- Closes the gear stage under a robot's base reducer, holds its grease, and carries the motor.
- Datum: the swing axis, and the underside of a 10 mm steel plate to which the pan is fixed. Depths are measured down from there.
- Gears, 5 to 25 mm deep, in a line from the axis: centre gear 245 mm across the tips at 0; idler 102.5 mm at 168.75 mm; pinion 65 mm at 247.5 mm.
- Idler pin: 25 mm, also held in the plate, its lower end 50 mm deep. The idler's thrust washer rests at 29 mm.
- Cable tube: 70 mm, turning on the axis and passing out below; seal 70 x 90 x 10.
- Motor: hangs at 68 mm depth below the pinion; pilot 114.3 mm, four M12 on a 200 mm circle, 21 kg; seal 70 x 90 x 10 on the pinion's hub.
- Loads: 34 N m peak from the motor; 2.3 kN on the idler pin.
- It must be filled and drained in place. It shares its grease with the reducer, and a breather on top of the reducer lets the air out.
- Quantity: 60 a year.

The pan has to be a tight tub, a bearing support and a motor mount at once. One sand casting in A356 does all three; at 60 a year a welded tub would need more seams to keep tight. The mould draws open side up, with 2° of draft inside.

The room leaves about 5 mm round the centre gear's tips. The floor is 8 mm thick and thickens only where something bears on it: a boss for the tube's seal, a boss for the idler pin, and a pad that reaches down to the motor's face.

The idler pin sits 21 mm deep in the pan with a press fit. As its other end stands in the plate, the 2.3 kN does not bend it as a cantilever. It also locates the pan, and a pin hole near the rim clocks it.

Nine M6 screws spread round the 12 mm flange press the joint, which is closed with flange sealant. Two M10 x 1 threads in the floor take nipple and drain.

CAD program (FreeCAD, mm):

```python
"""Gear pan."""

import math
import FreeCAD as App
import Part
from FreeCAD import Vector

DRAFT = 1.5
STOCK = 3
UP, DOWN = Vector(0, 0, 1), Vector(0, 0, -1)


def polar(r, angle, at=(0, 0)):
    return at[0] + r * math.cos(math.radians(angle)), at[1] + r * math.sin(math.radians(angle))


def on(z, *points):
    return [Vector(x, y, z) for x, y in points]


def circle_of(count, pcd, z, start=0, at=(0, 0)):
    return on(z, *(polar(pcd / 2, start + 360 * k / count, at) for k in range(count)))


def corners_of(x, y, at=(0, 0)):
    return [(at[0] + i * x, at[1] + j * y) for i, j in ((1, 1), (-1, 1), (-1, -1), (1, -1))]


def drill(points, way, d, sized, core, depth):
    """Blind holes: d wide for the length sized, the first drill's core below it, and its tip."""
    tools = []
    for p in points:
        tools.append(Part.makeCylinder(d / 2, sized + 1, p - way, way))
        tools.append(Part.makeCylinder(core / 2, depth, p, way))
        tools.append(Part.makeCone(core / 2, 0, 0.3 * core, p + way * depth, way))
    return tools


def bore(point, way, d, depth, lead=0):
    """A milled round; lead: chamfer."""
    tools = [Part.makeCylinder(d / 2, depth, point, way)]
    if lead:
        tools.append(Part.makeCone(d / 2 + lead, d / 2, lead, point, way))
    return tools


def inset(circles, by):
    return [(x, y, r - by) for x, y, r in circles]


def outline(circles, z):
    """A belt laid counter-clockwise round circles (x, y, radius)."""
    pairs = list(zip(circles, [*circles[1:], circles[0]]))
    out = [math.degrees(math.atan2(b[1] - a[1], b[0] - a[0]) - math.acos((a[2] - b[2]) / math.dist(a[:2], b[:2]))) for a, b in pairs]
    edges = []
    for k, (a, b) in enumerate(pairs):
        leaves, sweep = out[k], (out[k] - out[k - 1]) % 360
        edges.append(Part.Arc(*on(z, *(polar(a[2], leaves - sweep * f, a) for f in (1, 0.5, 0)))).toShape())
        edges.append(Part.LineSegment(*on(z, polar(a[2], leaves, a), polar(b[2], leaves, b))).toShape())
    return Part.Wire(edges)


def slab(circles, z0, z1, edge=0, draft=DRAFT):
    """The outline at z0, drawn with draft to z1, where its edge is rounded."""
    height = abs(z1 - z0)
    by = height * math.tan(math.radians(draft))
    if len(circles) == 1:
        x, y, r = circles[0]
        solid = Part.makeCone(r, r - by, height, Vector(x, y, z0), UP if z1 > z0 else DOWN)
    else:
        solid = Part.makeLoft([outline(circles, z0), outline(inset(circles, by), z1)], True, True)
    if edge:
        solid = solid.makeFillet(edge, [e for e in solid.Edges if abs(e.CenterOfMass.z - z1) < 1e-4])
    return solid


DOWEL_GRIP = 0.03
MAIN_PILOT, MAIN_PCD = 114.3, 200
PILOT_DEPTH = 5

J1_INPUT_BORE = 76
MODULE = 2.5
CENTRE_TEETH, IDLER_TEETH, PINION_TEETH = 96, 39, 24
IDLER_AT = (MODULE * (CENTRE_TEETH + IDLER_TEETH) / 2, 0)
PINION_AT = (IDLER_AT[0] + MODULE * (IDLER_TEETH + PINION_TEETH) / 2, 0)
GEAR_PLATE_T = 10
PAN_FLANGE, PAN_FLOOR, PAN_UNDER, PAN_BOSS, PAN_MOTOR = -12, -31, -39, -47, -68
IDLER_PIN = 25
IDLER_PIN_L = 60
IDLER_SEAT = -29
IDLER_GRIP = 0.07
TUBE_SEAL = (70, 90, 10)
PAN_SEAL_Z = PAN_MOTOR + 18
PAN_PAD = [(x, y, 22) for x, y in corners_of(72, 72, PINION_AT)]
PAN_RIM = [(0, 0, 158), (PINION_AT[0] + 72, -86, 26), (PINION_AT[0] + 72, 86, 26)]
PAN_ROOM = [(0, 0, 128), (PINION_AT[0] + 72, -72, 12), (PINION_AT[0] + 72, 72, 12)]
PAN_SCREWS = [(305, 103), (305, -103), (150, 124), (150, -124), *(polar(147, a) for a in (90, 135, 180, 225, 270))]
PAN_PIN, PAN_DOWEL = 8, polar(147, 170)  # the idler's pin locates the pan on the gear plate, and a diamond pin clocks it
PAN_PLUGS = [(-60, 75), (120, -75)]  # the drain, and the nipple that fills pan and reducer up to the breather

PAN_TOP_SEATS = [
    *bore(Vector(0, 0, PAN_FLOOR), DOWN, TUBE_SEAL[1], TUBE_SEAL[2], 0.5),
    *bore(Vector(0, 0, PAN_FLOOR - TUBE_SEAL[2]), DOWN, J1_INPUT_BORE, PAN_FLOOR - TUBE_SEAL[2] - PAN_BOSS + 0.5),
    *bore(Vector(*IDLER_AT, IDLER_SEAT + STOCK), DOWN, 50, STOCK),
    *bore(Vector(*IDLER_AT, IDLER_SEAT), DOWN, IDLER_PIN - IDLER_GRIP, IDLER_SEAT + IDLER_PIN_L - GEAR_PLATE_T, 0.5),
]
PAN_UNDER_SEATS = [
    *bore(Vector(*PINION_AT, PAN_MOTOR), UP, MAIN_PILOT, PILOT_DEPTH, 0.5),
    *bore(Vector(*PINION_AT, PAN_MOTOR + PILOT_DEPTH), UP, TUBE_SEAL[1], PAN_SEAL_Z - PAN_MOTOR - PILOT_DEPTH, 0.5),
]
PAN_TOOLING = [
    *(Part.makeCylinder(6.6 / 2, STOCK + 2 - PAN_FLANGE, p) for p in on(PAN_FLANGE - 1, *PAN_SCREWS)),  # M6 clearance
    *(Part.makeCylinder(10 / 2, 12, p) for p in on(PAN_UNDER - 1, *PAN_PLUGS)),  # M10x1
]
PAN_HOLES = [
    *drill(circle_of(4, MAIN_PCD, PAN_MOTOR, 45, PINION_AT), UP, 12, 24, 10.3, 24 + 3 * 1.75),  # M12
    *drill(on(0, PAN_DOWEL), DOWN, PAN_PIN - DOWEL_GRIP, 9 - 0.5, PAN_PIN - 0.2, 9),  # reamed
]


def gear_pan_core():
    return slab(PAN_ROOM, STOCK, PAN_FLOOR, 3, 2).cut(slab([(*IDLER_AT, 23)], PAN_FLOOR - 1, IDLER_SEAT + STOCK, 0, 3))


def gear_pan_outside():
    pan = slab(PAN_RIM, STOCK, PAN_FLANGE).multiFuse([
        slab(inset(PAN_ROOM, -9), 0, PAN_UNDER, 5),
        slab([(0, 0, 57)], PAN_FLOOR, PAN_BOSS, 3),
        slab([(*IDLER_AT, 23)], PAN_FLOOR, PAN_BOSS - 10, 3),
        slab(PAN_PAD, 0, PAN_MOTOR - STOCK),
    ]).removeSplitter()
    pan = pan.cut(slab([(0, 0, 35)], PAN_BOSS - 1, PAN_FLOOR, 0, 2))
    return pan.cut(slab([(*PINION_AT, 40)], PAN_MOTOR - STOCK - 1, PAN_FLOOR, 0, 2))


pan = gear_pan_outside().cut(gear_pan_core())
pan = pan.common(Part.makeBox(600, 400, -PAN_MOTOR, Vector(-200, -200, PAN_MOTOR)))
pan = pan.cut(PAN_TOP_SEATS + PAN_UNDER_SEATS)
pan = pan.cut(PAN_TOOLING + PAN_HOLES)

result = pan.removeSplitter()
Part.show(result)
```
